A toy's remote control holds two AAA cells behind a door in its back. Toy rules demand a door that opens only with a tool and a screw that cannot get lost.

Datum: the remote's centre on its outer back face; x along the remote, y across, z into the case.

- Recess in the case: x −27.65 to 42.65, y −25.15 to 1.15, 1.4 mm deep.
- At the recess's −x end a notch runs on to x −28.7, from y −15 to −9, 1.9 mm deep, for a fingernail and the stub of the door's gate.
- At the +x end the case wall is 1.6 mm thick. Behind it are two pockets, 5.6 mm wide, at y −19.5 and −4.5, reaching x 45.
- At x −22.5, y −12 the case holds an M2 nut at z 6.9. Round it is a pocket 7.8 mm across down to z 2.7, then 4.7 mm across.
- The screw is M2 × 8 with a waisted shank, a head 3.8 mm across and 1.3 mm high, and a 4 × 0.5 mm retaining washer.
- The cells lie from z 1.45 inward.
- It must stay shut in drops from 0.85 m.
- 300,000 a year.

One screw is enough if the other end hooks in. The door is a plate of 70 × 26 mm, 1.4 mm thick, with 0.15 mm of room all round. It lies flush, and the cells just clear it.

Two tongues, 5 mm wide and 1.2 mm thick, reach 2 mm past the plate at z 1.7, and so 1.85 mm under the case's wall. Two of them, 15 mm apart, keep the door from twisting. They go in at a slight tilt, and then the screw's end swings shut.

At the screw the plate alone would be too thin to sink the head, so a boss 7.4 mm across rises to z 2.7 and lands on the case's step. The head lies in a well 1.5 mm deep, with 1.2 mm of plastic under it. The 2.2 mm hole lets the screw pass but not the washer behind it, so the screw stays on the door.

I mould it in ABS, like a flat plate, with the gate at the middle of the screw's end, where the case's notch has room for its stub. Whether the tongues survive the drops has to be tested.

CAD program (build123d, mm):

```python
"""Battery door. Two tongues hook it in at one end, and a captive screw shuts the other."""

import math
from build123d import *

WALL = 1.6
DRAFT = math.tan(math.radians(1))
BAY_W = 23
BAY_Y = -12
DOOR_T, DOOR_ENDS, DOOR_TONGUES, DOOR_SCREW = 1.4, (-27.5, 42.5), (BAY_Y - 7.5, BAY_Y + 7.5), (-22.5, BAY_Y)
DOOR_HEAD = 1.5
DOOR_SEAT = 2.7


def point(axis, a, b, h):
    """The point h along the axis, at (a, b) on the other two axes."""
    return Vector({"x": (h, a, b), "y": (a, h, b), "z": (a, b, h)}[axis])


def polar(centre, radius, angle):
    return centre[0] + radius * math.cos(math.radians(angle)), centre[1] + radius * math.sin(math.radians(angle))


def rect(a0, a1, b0, b1, rounding=0):
    return [(a0, b0, rounding), (a1, b0, rounding), (a1, b1, rounding), (a0, b1, rounding)]


def outline(axis, corners, h, inset=0, lean=0):
    """The edges through corners (a, b, rounding), drawn in by inset, at the height h + lean * b."""
    flat = [Vector(*c[:2]) for c in corners]
    sense = math.copysign(1, sum(p.cross(q).Z for p, q in zip(flat, flat[1:] + flat[:1])))
    normals = [Vector(0, 0, sense).cross(q - p).normalized() for p, q in zip(flat, flat[1:] + flat[:1])]
    flat = [p + (m + n) * (inset / (1 + m.dot(n))) for p, m, n in zip(flat, normals[-1:] + normals, normals)]
    spots = [point(axis, p.X, p.Y, h + lean * p.Y) for p in flat]
    turns = []
    for corner, before, p, after in zip(corners, spots[-1:] + spots, spots, spots[1:] + spots[:1]):
        r = corner[2] if len(corner) > 2 else 0
        ends = [p + (q - p) * min(r / (q - p).length, 0.45) for q in (before, after)]
        turns.append([ends[0], p, ends[1]] if r else [p])
    edges = []
    for turn, following in zip(turns, turns[1:] + turns[:1]):
        edges += [Edge.make_bezier(*turn)] if len(turn) > 1 else []
        edges.append(Edge.make_line(turn[-1], following[0]))
    return edges


def flank(a, b):
    """The face between two edges: a plane, if they lie in one."""
    p, q, r, s = a @ 0, a @ 1, b @ 1, b @ 0
    flat = a.geom_type == GeomType.LINE and abs((q - p).cross(s - p).normalized().dot(r - p)) < 1e-8
    return Face(Wire.make_polygon([p, q, r, s])) if flat else Face.make_surface_from_curves(a, b)


def prism(axis, corners, *levels):
    """A solid along the axis through levels (height, inset) or (height, inset, lean) of one outline."""
    rims = [outline(axis, corners, *level) for level in levels]
    return Solid(Shell([Face(Wire(rims[0])), Face(Wire(rims[-1])), *(flank(a, b) for low, high in zip(rims, rims[1:]) for a, b in zip(low, high))]))


def drafted(axis, corners, start, end, inset=0, draft=DRAFT):
    """A prism that narrows from start to end."""
    return prism(axis, corners, (start, inset), (end, inset + abs(end - start) * draft))


def turned(axis, at, *profile, start=263, sweep=360):
    """A solid of revolution about the axis through at; profile: (radius, height), closed along the axis unless it ends where it began."""
    ring = profile[:-1] if profile[0] == profile[-1] else [(0, profile[0][1]), *profile, (0, profile[-1][1])]
    seam = [point(axis, *polar(at, r, start), h) for r, h in ring]
    return Solid.revolve(Face(Wire.make_polygon(seam)), sweep, Axis(point(axis, *at, 0), point(axis, 0, 0, 1)))


def post(axis, at, d, tip, root, draft=0.6 * DRAFT):
    """A round post or hole, d across at its tip, that widens toward its root."""
    return turned(axis, at, (d / 2, tip), (d / 2 + abs(root - tip) * draft, root))


def door_outline():
    return rect(*DOOR_ENDS, BAY_Y - BAY_W / 2 - 1.5, BAY_Y + BAY_W / 2 + 1.5, 2)


end, under = DOOR_ENDS[1], WALL + 0.1
tongue = [(end - 2, 1), (end - 0.05, 1), (end - 0.05, under), (end + 2, under), (end + 1.9, under + 0.9), (end + 1.4, under + 1.2), (end - 1.9, under + 1.2)]
with BuildPart() as door:
    add(drafted("z", door_outline(), DOOR_T, 0))
    add([post("z", DOOR_SCREW, 7.4, DOOR_SEAT, 1), *(prism("y", tongue, (y - 2.5, 0), (y + 2.5, 0)) for y in DOOR_TONGUES)])
    add(turned("z", DOOR_SCREW, (2.25, 0), (2.2, DOOR_HEAD), (1.1, DOOR_HEAD), (1.1, DOOR_SEAT)), mode=Mode.SUBTRACT)

result = door.part
```
